Between a 400 W halogen ring lamp and the food sample below it we need a window. It lets the heat through and keeps splashes off the lamp.

Datum: the middle of four posts, whose lower faces are z = 0; y rearward.

- Posts: (±50, ±43), 6 mm across, tapped M3. Soft washers, 7 across and 0.5 thick, go above and below the window.
- The posts hang in a stainless steel box, 140 × 126 inside, on the same centre. Vapour must be able to rise past the window.
- Lamp ring: 90 outside, centre (0, −4), lowest point z 6.
- A temperature probe passes below, its top at z −6.5.

The lamp's tube runs at 450 °C, and the box may reach 240 °C before a cut-out trips. Cold drops can hit the hot window. The lid that carries it can fall shut, and users wipe it with 70% ethanol. We make 3,000 instruments a year.

Cold drops on a hot pane decide the material. Borosilicate 3.3 expands about a third as much as window glass, so the same shock stresses it far less, and it passes most of a halogen lamp's radiation. The pane is cut from 3 mm sheet and drilled.

It measures 124 × 110 mm. That leaves an 8 mm gap to the box on all four sides, through which vapour rises, and still covers the lamp's ring with at least 6 mm over. Between its washers it lies 6.5 mm under the tube and 3 mm above the probe.

The holes are 4.5 mm for M3 screws, 0.75 clear all round. The steel box grows more than the glass: over the 100 mm between posts, 14 × 10⁻⁶ × 220 K × 100 = 0.3 mm. With close holes the screws would press on the glass and crack it.

The holes' edges stand 9.75 mm from the pane's edge, over three thicknesses. The corners are rounded to 8 mm, as sharp ones chip. All edges of the faces and holes have a ground chamfer of 0.3 mm: left sharp, they can cut a hand that wipes the pane, and cracks start from their chips when it is heated or splashed. The chamfer widens the holes' mouths to 5.1 mm, which the 7 mm washers still cover.

The part in CadQuery (millimetres):

```python
"""Guard glass. z = 0 is its underside, 3.5 below the posts' lower faces; the posts' middle lies at y = 104."""

import cadquery as cq


def both(*spots):
    return [(side * x, y) for x, y in spots for side in (-1, 1)]


BOX_Y = 104
GLASS_W = 124
GLASS_L = 110
GLASS_T = 3
GLASS_R = 8
GLASS_HOLE = 4.5
GLASS_CHAMFER = 0.3  # ground on every edge, for the hand and against cracks
GLASS_POSTS = both((50, BOX_Y - 43), (50, BOX_Y + 43))


glass = (
    cq.Workplane("XY")
    .center(0, BOX_Y)
    .rect(GLASS_W, GLASS_L)
    .extrude(GLASS_T)
    .edges("|Z")
    .fillet(GLASS_R)
)
bores = cq.Workplane("XY").pushPoints(GLASS_POSTS).circle(GLASS_HOLE / 2).extrude(GLASS_T)

result = glass.cut(bores).faces("|Z").edges().chamfer(GLASS_CHAMFER)
```
